Three drums on a post show a pipette's volume. This is the middle one, for whole microlitres. Heights are from the drum below, in mm.

- Post: 10.2 mm at 0, narrowing 0.02 a mm. The next drum rests at 6.2.
- Two acetal pinions turn on an axle 9.8 from the post's axis: eight teeth, module 0.7, 20°, profile shift +0.35. Every second tooth is 1 mm longer upward.
- Upper pinion: teeth from 5.2 up. It turns 90° at each carry and must move this drum by 36°, one figure.
- Lower pinion: short teeth up to 1, long ones up to 2. This drum must turn it 90° once a turn and lock it in between.
- Ten figures need a clear band 2.8 high.
- The dial's 40 N mm puts at most 40 / 7 = 5.7 N on a tooth.
- Room: 17.2 mm across.
- 15 to 40 °C, no oil; 50,000 a year.

This drum is driven from above and drives the one below, without oil. It is moulded in PA6, because a plastic unlike the pinions' acetal wears less against it.

- **Upper gear:** twenty teeth. A quarter turn of an eight-tooth pinion passes two teeth, and 2/20 of a turn is the 36° asked for. A profile shift of −0.35 offsets the pinion's +0.35 and keeps the axles 9.8 mm apart.
- **Carry:** two teeth at the foot turn the lower pinion by 90° once a turn. A notch between them, 1 mm high, lets its long tooth through.
- **Lock:** everywhere else at that height the drum is round, 14.8 mm across. Two long pinion teeth lie against it, so the pinion cannot turn.
- **Figures:** the band from 2.2 to 5 mm is free of teeth. It has ten moulded marks so far; the numerals are still to be added.
- **Bore:** tapered like the post, with 0.1 mm a side.

CAD program (FreeCAD, mm):

```python
"""Units ring."""

import FreeCAD as App
import Part
from FreeCAD import Vector
from math import acos, cos, degrees, pi, radians, sin, tan

DRAFT, DRAFT_ANGLE = 0.01, 0.57  # 1 in 100 on bores and walls
MODULE = 0.7
RING_TEETH = 20
SHIFT = 0.35
BACKLASH = 0.08
DRUM_R = 7.4
HUB_R = 6
TEETH_H = 1.2
CARRY_H = 1.2
LOCK_H = 1
BAND = 2.8
TICK = 2.3
RING_PITCH = CARRY_H + LOCK_H + BAND + TEETH_H
UNITS = 38.9
POST_TOP = 49.2
POST_R = 5
DIGITS = 10
Z = Vector(0, 0, 1)


def polar(r, angle):
    return Vector(r * cos(radians(angle)), r * sin(radians(angle)), 0)


def tooth(count, shift, root, tip):
    """An involute tooth along X, at 20 degrees pressure angle."""
    base = MODULE * count / 2 * cos(radians(20))
    involute = lambda r: tan(acos(base / r)) - acos(base / r)
    half = (pi / 2 + 2 * shift * tan(radians(20)) - BACKLASH / MODULE) / count + involute(MODULE * count / 2)
    flank = [polar(r, degrees(half - involute(r))) for r in (base, (2 * base + tip) / 3, tip)]
    foot = polar(root - 0.2, degrees(half))
    far_flank = [Vector(p.x, -p.y, 0) for p in reversed(flank)]
    far_foot = Vector(foot.x, -foot.y, 0)
    edges = [
        Part.LineSegment(foot, flank[0]),
        Part.Arc(*flank),
        Part.LineSegment(flank[2], far_flank[0]),
        Part.Arc(*far_flank),
        Part.LineSegment(far_flank[2], far_foot),
        Part.LineSegment(far_foot, foot),
    ]
    return Part.Face(Part.Wire([edge.toShape() for edge in edges]))


def teeth(cog, angles, z, height):
    """Copies of a tooth around the axis, standing on z."""
    solid = cog.extrude(Z * height).translated(Z * z)
    return [solid.rotated(Vector(), Z, angle) for angle in angles]


level = UNITS
drum_top = RING_PITCH - TEETH_H
tick = TICK
drives = True
driven = True

step, foot = 360 / RING_TEETH, CARRY_H * drives
waist, top = foot + LOCK_H * drives, drum_top + TEETH_H * driven
cog = tooth(RING_TEETH, -SHIFT, HUB_R, DRUM_R - 0.02)
bore = POST_R + 0.1 + DRAFT * (POST_TOP - level)
slope = tan(radians(DRAFT_ANGLE))

drum_r, drum_h = DRUM_R + 0.1 * (not drives), drum_top - foot
drum = Part.makeCone(drum_r, drum_r - drum_h * slope, drum_h, Vector(0, 0, foot))
parts = []
if drives:  # carry teeth, with the notch between them that frees the pinion
    notch = Part.makePolygon([Vector(), polar(8, step / 2), polar(8, step * 1.5), Vector()])
    drum = drum.cut(Part.Face(notch).extrude(Z * LOCK_H).translated(Z * foot))
    parts += teeth(cog, [step / 2, step * 1.5], 0.1, waist - 0.1)
if driven:
    parts += teeth(cog, [step * (i + 0.5) for i in range(RING_TEETH)], drum_top, TEETH_H - 0.1)
ring = Part.makeCylinder(HUB_R, top).fuse(drum).multiFuse(parts).removeSplitter()

mark = Part.makeBox(0.6, 0.5, tick, Vector(DRUM_R - 0.3, -0.25, drum_top - tick))
ring = ring.cut([mark.rotated(Vector(), Z, -90 + i * 360 / DIGITS) for i in range(DIGITS)])

bore_h = min(top, POST_TOP + 0.2 - level)
ring = ring.cut(Part.makeCone(bore, bore - bore_h * slope, bore_h))

result = ring.removeSplitter()
Part.show(result)
```
